- Joins the top of a sprung post to the floating hood of a robotic mower.
- All heights count downward from the hood's flat seat, on the post's axis.
- Hood: floor 3 mm thick, with a 4.2 x 13 mm thread-forming screw driven from above. The head must not turn with it: the seat has two opposite slots, 2.7 mm wide and 1.65 mm deep, which run outward from 4.7 mm off the axis.
- Bending spring: 8.4 mm inside, 1.5 mm wire, upper end at 3 mm. It bends 6 mm to any side and must stay on.
- Wire rope, 1.2 mm, up the middle. It ties the head to the post and keeps the spring squeezed, with 13 N. Its swaged stop, 3 x 3 mm, goes in from above and bears downward at 14 mm.
- Rubber boot: its upper cuff has a bore of 16.1 mm and has to grip.
- Pull when the mower is lifted by one corner of the hood: 140 N.
- Outdoor temperatures, damp.
- Four per mower, 60,000 a year.

Screw and rope share the axis, so one hole serves both. It is cored for the 4.2 mm screw and ends at 14 mm on a floor 1.5 mm thick with a 1.5 mm hole for the rope. The rope's stop drops in first, and the screw's tip ends 1 mm above it, so it cannot come out. The rope carries the pull of 140 N and the spring's 13 N: 153 N on the stop's 5.3 mm² is 29 MPa, and about 11 MPa of shear in the floor.

The flange is 17 mm across and stretches the boot's cuff by nearly 1 mm. Two lugs, 1.5 mm high, enter the hood's seat and take the screw's torque.

Below the flange a spigot of 8.56 mm grips the spring over 3 mm, with a barb of 0.2 mm behind the end coil. It then narrows so that the spring can bend.

Acetal is tough and springy enough for the thread. It is moulded, with jaws for the barb and the gate on the spigot's tip, where a stub does no harm.

The part in build123d (millimetres):

```python
"""Post head. z points up, and the hood's seat lies at z = POST_H: a depth of the brief is 41 - z."""

import math
from build123d import *

WALL = 3
DRAFT = 1
PILOT = {2.2: 1.7, 2.9: 2.3, 3.5: 2.8, 4.2: 3.3, 4.8: 3.8}
POST_H = 41
SPIGOT_R, SPIGOT_BARB = 4.28, 0.2  # the bump spring's end coils are wound open onto it, past the barb
POST_LUG = (4.8, 7.6, 2.4, 1.5)  # from, to, width, height; two lugs keep a post's head from turning with its screw
ROPE_D = 1.2
NIPPLE_SEATS = (-12.5, 27)


def lean(degrees):
    return math.tan(math.radians(degrees))


def rectangle(x0, x1, y0, y1, r=0):
    return [(x0, y0, r), (x1, y0, r), (x1, y1, r), (x0, y1, r)]


def outline(corners, grow=0.0):
    """A closed line through corners (x, y, radius), moved outward by grow."""
    if sum(a[0] * b[1] - a[1] * b[0] for a, b in zip(corners, [*corners[1:], corners[0]])) < 0:
        corners = corners[::-1]
    spots, bends = [Vector(c[0], c[1]) for c in corners], []
    for k, corner in enumerate(corners):
        come, go = (spots[k] - spots[k - 1]).normalized(), (spots[(k + 1) % len(spots)] - spots[k]).normalized()
        turn = math.atan2(come.cross(go).Z, come.dot(go))
        out = Vector((come + go).Y, -(come + go).X).normalized()
        tip = spots[k] + out * (grow / math.cos(turn / 2))
        r = max(corner[2] + grow * math.copysign(1, turn), 0.3) if len(corner) > 2 and corner[2] else 0
        reach = r * math.tan(abs(turn) / 2)
        bends.append((tip - come * reach, tip - out * math.copysign(r / math.cos(turn / 2) - r, turn), tip + go * reach, r))
    edges = []
    for (start, middle, end, r), following in zip(bends, [*bends[1:], bends[0]]):
        edges += [Edge.make_three_point_arc(start, middle, end)] if r else []
        edges.append(Edge.make_line(end, following[0]))
    return Wire(edges)


def stack(corners, *levels):
    """An outline lofted through levels (z, grow)."""
    return Solid.make_loft([Pos(0, 0, z) * outline(corners, grow) for z, grow in levels], ruled=True)


def drafted(corners, root, tip, draft=DRAFT, grow=0.0):
    """An outline that stands at height root and narrows toward tip."""
    return stack(corners, (root, grow), (tip, grow - abs(tip - root) * lean(draft)))


def peg(d, root, tip, at=(0, 0), draft=0.6):
    """A boss or a core pin, d across at its root."""
    plane = Plane((at[0], at[1], root), x_dir=(1, 0, 0), z_dir=(0, 0, math.copysign(1, tip - root)))
    return Solid.make_cone(d / 2, d / 2 - abs(tip - root) * lean(draft), abs(tip - root), plane) if draft else Solid.make_cylinder(d / 2, abs(tip - root), plane)


def rod(d, z0, z1, at=(0, 0)):
    return peg(d, z0, z1, at, 0)


def pilot(screw, mouth, floor, at=(0, 0)):
    """The cored hole in which a screw cuts its thread."""
    return peg(PILOT[screw] + 0.1, mouth, floor, at)


def turned(profile, degrees=360):
    """A profile (r, z, radius) revolved about z."""
    return Solid.revolve(Plane.XZ * Face(outline(profile)), degrees, Axis.Z)


def twin(shape):
    return [shape, shape.mirror(Plane.YZ)]


def post_lugs(play=0.0):
    near, far, w, h = POST_LUG
    return twin(drafted(rectangle(near, far + 6 * play, -w / 2, w / 2), -0.5, h + play, 2, play))


def spigot():
    """The outline (r, z) of a seat for the bump spring, from its shoulder to its tip."""
    return [(SPIGOT_R, 0), (SPIGOT_R, 3), (SPIGOT_R + SPIGOT_BARB, 3.6), (SPIGOT_R + SPIGOT_BARB, 4.2), (3.6, 8)]


top, seat = POST_H, NIPPLE_SEATS[1]
with BuildPart() as head:
    add(turned([(0, top), (8.5, top), (8.45, top - WALL + 0.2), *((r, top - WALL - z) for r, z in spigot()), (2.6, seat - 1.5), (0, seat - 1.5)]))
    add([Pos(0, 0, top) * lug for lug in post_lugs()])
    add([pilot(4.2, top, seat), rod(ROPE_D + 0.3, seat - 2, seat + 1)], mode=Mode.SUBTRACT)  # the rope's stop lies under the hood's screw

result = head.part
```
